The housing of a 45 N m direct drive motor holds the stator, centres both ends on one axis and leads 94 W of winding heat to the flange; 300 a year. From its output end (z = 0) a 139.9 mm shield spigot enters 3 mm, on six M5 and a 4 mm dowel at 30°, on a 152 circle; the 139.9 mm stator fills z = 6 to 61, clocked by a dowel at 90°, z = 51, and its 136.4 mm winding ends at 74. The flange seats at z = 82, with an 89.9 x 5.5 mm pilot, six M5 on 102 and a dowel at 210° on 152; inside hangs an encoder cup with a 1.5 mm spigot and three M2.5 from 30° on 96, and at 90° a gland block sits 77 mm from the axis on four M3, 46 x 11 apart about z = 72, passing leads and earth.

Heat and a common axis decide this part. I turn it from thick 6061-T6 tube as a cup, with the 140 mm stator bore and the 90 mm pilot opening cut in one chucking, so both ends centre on the same axis.

The bore steps down to 138 mm at z = 61. That leaves a 1 mm shoulder for the stator to stop on and still clears the winding. The stator is glued in: 45 N m at 70 mm radius is 640 N on 24,000 mm², under 0.03 MPa.

The outside is 164 mm, so the wall is 12 mm thick and takes the M5 threads at its middle. The end wall is 7.5 mm, enough for the 5.5 mm pilot and the 1.5 mm cup spigot to meet without touching.

For the leads I mill a flat, a 38 mm wide notch behind it, and a channel 8 mm wide and 5 mm deep for the encoder wires. The earth screw has its M3 thread in the notch's floor.

The model, in FreeCAD:

```python
"""Housing. A cup, open toward the output; its end wall takes the flange's screws.

It is built with z = 0 at its output end. FLANGE_Z, STACK_Z and the other heights below count from the motor's output face, HOUSING_Z = 33 lower.
"""

import math
import FreeCAD as App
import Part
from FreeCAD import Vector

PITCH = {2.5: 0.45, 3: 0.5, 4: 0.7, 5: 0.8, 6: 1.0, 12: 1.5}
LEAD_IN = 0.5  # chamfer on bores, spigots and seats
EDGE = 0.3  # chamfer on holes and small edges
DOWEL_SUNK = 6
DOWEL_TIGHT = 3.98
BODY_D, BODY_L, BODY_Z = 164, 90, 25
GLAND_PITCH, GLAND_BELOW_FLANGE = 24, 10
FLANGE_Z = BODY_Z + BODY_L
GLAND_Z = FLANGE_Z - GLAND_BELOW_FLANGE
SHIELD_RIM_T = 8
SHIELD_PCD = 152
SHIELD_SCREWS = 6
SHIELD_THREAD = 11
SHIELD_DOWEL_ANGLE, FLANGE_DOWEL_ANGLE = 30, 210  # both dowels stand on the shield's bolt circle
HOUSING_Z = BODY_Z + SHIELD_RIM_T
HOUSING_L = FLANGE_Z - HOUSING_Z
END_WALL_T, OPENING_D, WINDING_ROOM_D = 7.5, 90, 138
END_WALL_Z = FLANGE_Z - END_WALL_T
FLANGE_PCD = 102
FLANGE_SCREWS = 6
FLAT_Y, FLAT_H = 77, 20  # face for the gland block
NOTCH_W, NOTCH_Y, NOTCH_Z, NOTCH_R = 38, 57, FLANGE_Z - 17.5, 5.5
CHANNEL_W = 8
CHANNEL_Y = 35
CHANNEL_DEPTH = 5
EARTH_AT = (-2, 73.2)
EARTH_THREAD = 6
BLOCK_SCREW_X, BLOCK_SCREW_Z, BLOCK_THREAD = 46, 11, 8
STATOR_D = 140
STACK_L = 55
STACK_Z = 39
STACK_TOP = STACK_Z + STACK_L
CLOCK_ANGLE = 90
CLOCK_TIP_R = 68.5
CLOCK_Z = STACK_TOP - 10
CUP_PCD, CUP_SCREWS, CUP_ANGLE = 96, 3, 30
SOCKET_AT = (GLAND_PITCH / 2, 36.2)

UP, DOWN = Vector(0, 0, 1), Vector(0, 0, -1)


def polar(radius, angle):
    return radius * math.cos(math.radians(angle)), radius * math.sin(math.radians(angle))


def bolt_circle(pcd, count, start=0):
    return [polar(pcd / 2, start + 360 * i / count) for i in range(count)]


def chamfered(corners):
    """A closed half section of (diameter, z) or (diameter, z, chamfer) corners as plain (diameter, z) points."""
    points = []
    for i, (d, z, *size) in enumerate(corners):
        if not size:
            points.append((d, z))
            continue
        for other in (corners[i - 1], corners[(i + 1) % len(corners)]):
            share = size[0] / math.hypot((other[0] - d) / 2, other[1] - z)
            points.append((d + (other[0] - d) * share, z + (other[1] - z) * share))
    return points


def half_section(corners, base=0):
    """The face to revolve, lowered by the height at which the piece sits."""
    points = [Vector(d / 2, 0, z - base) for d, z in chamfered(corners)]
    return Part.Face(Part.makePolygon(points + points[:1]))


def core_depth(size, thread):
    return thread + 3 * PITCH[size]


def tapped(size, thread, at, direction, blind=True):
    """A threaded hole going from a point into the material, with a chamfered mouth."""
    hole = reamed(size, thread, at, direction)
    if blind:
        hole = hole.fuse(Part.makeCylinder((size - PITCH[size]) / 2, core_depth(size, thread), at, direction))
    return hole


def reamed(diameter, depth, at, direction):
    # the countersink's cone starts a little outside the face
    mouth = diameter / 2 + 2 * EDGE
    cone = Part.makeCone(mouth, 0, mouth, at - direction * EDGE, direction)
    return Part.makeCylinder(diameter / 2, depth, at, direction).fuse(cone)


HOUSING_OUTSIDE = [(BODY_D, HOUSING_Z, EDGE), (BODY_D, FLANGE_Z, EDGE)]
HOUSING_INSIDE = [(STATOR_D, HOUSING_Z, LEAD_IN), (STATOR_D, STACK_TOP), (WINDING_ROOM_D, STACK_TOP, EDGE), (WINDING_ROOM_D, END_WALL_Z),
                  (OPENING_D, END_WALL_Z, LEAD_IN), (OPENING_D, FLANGE_Z, LEAD_IN)]
FLANGE_HOLES = bolt_circle(FLANGE_PCD, FLANGE_SCREWS)
SHIELD_HOLES = bolt_circle(SHIELD_PCD, SHIELD_SCREWS)
SHIELD_DOWEL = bolt_circle(SHIELD_PCD, 1, SHIELD_DOWEL_ANGLE)
FLANGE_DOWEL = bolt_circle(SHIELD_PCD, 1, FLANGE_DOWEL_ANGLE)
CUP_HOLES = bolt_circle(CUP_PCD, CUP_SCREWS, CUP_ANGLE)
BLOCK_HOLES = [(x * BLOCK_SCREW_X / 2, z * BLOCK_SCREW_Z / 2) for x, z in ((1, 1), (-1, 1), (-1, -1), (1, -1))]
DOWEL_HOLE_L = DOWEL_SUNK + 1

housing = half_section(HOUSING_OUTSIDE + HOUSING_INSIDE[::-1], HOUSING_Z).revolve(Vector(0, 0, 0), UP, 360)

# flat for the gland block, notch for the leads, channel for the encoder wires
flat = Part.makeBox(BODY_D, BODY_D, FLAT_H, Vector(-BODY_D / 2, FLAT_Y, HOUSING_L - FLAT_H))
housing = housing.cut(flat)
notch = Part.makeBox(NOTCH_W, BODY_D, FLANGE_Z - NOTCH_Z, Vector(-NOTCH_W / 2, NOTCH_Y, NOTCH_Z - HOUSING_Z))
notch = notch.makeFillet(NOTCH_R, [e for e in notch.Edges if e.BoundBox.ZLength > 1])
housing = housing.cut(notch)
channel = Part.makeBox(CHANNEL_W, FLAT_Y - CHANNEL_Y, CHANNEL_DEPTH,
                       Vector(SOCKET_AT[0] - CHANNEL_W / 2, CHANNEL_Y, HOUSING_L - CHANNEL_DEPTH))
housing = housing.cut(channel)

# threads and dowel holes
holes = [tapped(5, END_WALL_T, Vector(x, y, HOUSING_L), DOWN, blind=False) for x, y in FLANGE_HOLES]
holes += [tapped(2.5, END_WALL_T, Vector(x, y, HOUSING_L), DOWN, blind=False) for x, y in CUP_HOLES]
holes.append(tapped(3, EARTH_THREAD, Vector(*EARTH_AT, NOTCH_Z - HOUSING_Z), DOWN))
holes += [tapped(5, SHIELD_THREAD, Vector(x, y, 0), UP) for x, y in SHIELD_HOLES]
for z, direction, dowel in ((HOUSING_L, DOWN, FLANGE_DOWEL), (0, UP, SHIELD_DOWEL)):
    holes += [reamed(DOWEL_TIGHT, DOWEL_HOLE_L, Vector(x, y, z), direction) for x, y in dowel]
holes += [tapped(3, BLOCK_THREAD, Vector(x, FLAT_Y, GLAND_Z - HOUSING_Z + z), Vector(0, -1, 0)) for x, z in BLOCK_HOLES]
# hole for the dowel that clocks the stator
holes.append(reamed(DOWEL_TIGHT, BODY_D / 2 - CLOCK_TIP_R,
                    Vector(*polar(BODY_D / 2, CLOCK_ANGLE), CLOCK_Z - HOUSING_Z), Vector(*polar(-1, CLOCK_ANGLE), 0)))
for hole in holes:
    housing = housing.cut(hole)

result = housing.removeSplitter()
Part.show(result)
```
